- Purpose: a spring that holds a toy drone's folding arm in its open and folded positions.
- Datum: x outward from the craft's axis, z up from the floor.
- Mounting: a flat seat facing down at z 30, ending in an edge at x 15.3; two 1.5 mm plastic studs at x 12, 1.9 either side of the middle, to be staked.
- The arm's knuckle turns about x 25.3, z 23.1, radius 4.8. Its notches suit a nose of 1.5 mm outer radius and have 35° flanks. In the open notch the nose's centre lies 5.45 from the axis, 78° above the outward direction.
- Thrust turns the arm with 12 mN m; the spring must hold at least 1.5 times that without friction, yet yield to a child's hand.
- Turning the knuckle lifts the nose another 0.85.
- Room: 10.4 wide, roof at z 31.5.
- Always under load, indoors. 400,000 a year.

The flank gives the nose a lever of 5.45 x sin 35° = 3.1 mm, so 6 N holds 19 mN m, 1.6 times the thrust. A spring that stays loaded for years inside a plastic toy should be steel, and at this number it is stamped and formed from 0.3 mm strip of full-hard stainless 301.

The leaf is 7.5 mm wide at the seat and tapers to 4.4 at the nose, because the bending moment falls towards the tip. At the seat's edge the stress is 6 x 11 / (7.5 x 0.3² / 6) = 590 MPa when seated, and it rises as the knuckle lifts the nose. The shape drawn is the fitted one; the free leaf is bent 8° further to give the 6 N. On a rigid seat that would give more, but the plastic one yields, so the angle is to be set by test.

Those 8° press the nose up by 11 x tan 8° = 1.55 mm, and the knuckle adds 0.85, so the stress peaks at 590 x 2.40 / 1.55 = 910 MPa. Full-hard 301 yields at about 965 MPa; softer strip would take a set and let the arm go. The margin is thin, and a stiffer seat would use it up, so the same test must show that the leaf keeps its 6 N after repeated folding.

Two 1.6 mm holes drop over the studs. Past the nose the strip turns up at 50° for 0.8 mm, so its cut edge never scrapes the knuckle.

The part in CadQuery (millimetres):

```python
"""Detent leaf. Drawn as it is fitted."""

import math
import cadquery as cq

HINGE_R = 25.3
HINGE_Z = 23.1
DRUM_R = 4.8
LEAF_T, LEAF_BEND_R, LEAF_ROOT_W, LEAF_NOSE_W, LEAF_CORNER = 0.3, 1.2, 7.5, 4.4, 1
LEAF_Z, LEAF_TAIL, LEAF_ROOT, LEAF_TIP = 30, 10.1, 15.3, 0.8  # its seat, where it begins, where it leaves the seat, and its run past the nose
LEAF_SLOPES = (0, -4, -45, 50)  # of the seat, the spring, and the two sides of the nose
STUD_X = 12
STUD_Y = 1.9
STUD_HOLE = 1.6
NOSE_ANGLE = 78
NOSE_R = LEAF_BEND_R + LEAF_T
OPEN_DEPTH = 0.85
HOOD_END = 29.5


def on_hinge(radius, angle):
    """A point (x, z) round the hinge's axis."""
    return HINGE_R + radius * math.cos(math.radians(angle)), HINGE_Z + radius * math.sin(math.radians(angle))


def ahead(point, angle, length):
    """The point that lies length further on, at that slope."""
    return point[0] + length * math.cos(math.radians(angle)), point[1] + length * math.sin(math.radians(angle))


def leaf_runs():
    """The four straights of the detent leaf, such that its nose lies in the open notch."""
    radius, turns = LEAF_BEND_R + LEAF_T / 2, [math.radians(slope) for slope in LEAF_SLOPES]
    end = ahead(on_hinge(DRUM_R + NOSE_R - OPEN_DEPTH, NOSE_ANGLE), LEAF_SLOPES[2] - 90, radius)
    dx = end[0] - LEAF_ROOT + radius * math.sin(turns[2])
    dz = end[1] - (LEAF_Z - LEAF_T / 2) + radius * (1 - math.cos(turns[2]))
    across = math.sin(turns[2] - turns[1])
    return (LEAF_ROOT - LEAF_TAIL, (dx * math.sin(turns[2]) - dz * math.cos(turns[2])) / across, (dz * math.cos(turns[1]) - dx * math.sin(turns[1])) / across, LEAF_TIP)


def leaf_side(side):
    """The points along one face of the leaf: the ends of its straights, and the middle of each bend between them."""
    here = (LEAF_TAIL, LEAF_Z - LEAF_T / 2 + side * LEAF_T / 2)
    points = [here]
    for run, slope, following in zip(leaf_runs(), LEAF_SLOPES, (*LEAF_SLOPES[1:], None)):
        here = ahead(here, slope, run)
        points.append(here)
        if following is not None:
            square = math.copysign(90, following - slope)
            bend = LEAF_BEND_R + LEAF_T / 2 - side * math.copysign(LEAF_T / 2, following - slope)
            centre = ahead(here, slope + square, bend)
            here = ahead(centre, following - square, bend)
            points += [ahead(centre, (slope + following) / 2 - square, bend), here]
    return points


def trace(profile, points):
    """Draws on along one face of the leaf, from its first point."""
    profile = profile.lineTo(*points[1])
    for middle, end, straight in zip(points[2::3], points[3::3], points[4::3]):
        profile = profile.threePointArc(middle, end).lineTo(*straight)
    return profile


LEAF_TAPER = (LEAF_ROOT + 0.6, LEAF_ROOT + leaf_runs()[1] - 0.6)  # where it begins and ends

top, bottom = leaf_side(1), leaf_side(-1)[::-1]
profile = trace(cq.Workplane("XZ").moveTo(*top[0]), top)
profile = trace(profile.lineTo(*bottom[0]), bottom)
leaf = profile.close().extrude(LEAF_ROOT_W, both=True)

edge = [(LEAF_TAIL, LEAF_ROOT_W / 2), (LEAF_TAPER[0], LEAF_ROOT_W / 2), (LEAF_TAPER[1], LEAF_NOSE_W / 2), (HOOD_END, LEAF_NOSE_W / 2)]
plan = (
    cq.Workplane("XY", origin=(0, 0, HINGE_Z))
    .polyline([(x, -y) for x, y in edge] + edge[::-1])
    .close()
    .extrude(10)
    .edges("|Z and <X")
    .fillet(LEAF_CORNER)
)
studs = (
    cq.Workplane("XY", origin=(0, 0, HINGE_Z))
    .pushPoints([(STUD_X, STUD_Y), (STUD_X, -STUD_Y)])
    .circle(STUD_HOLE / 2)
    .extrude(10)
)

result = leaf.intersect(plan).cut(studs)
```
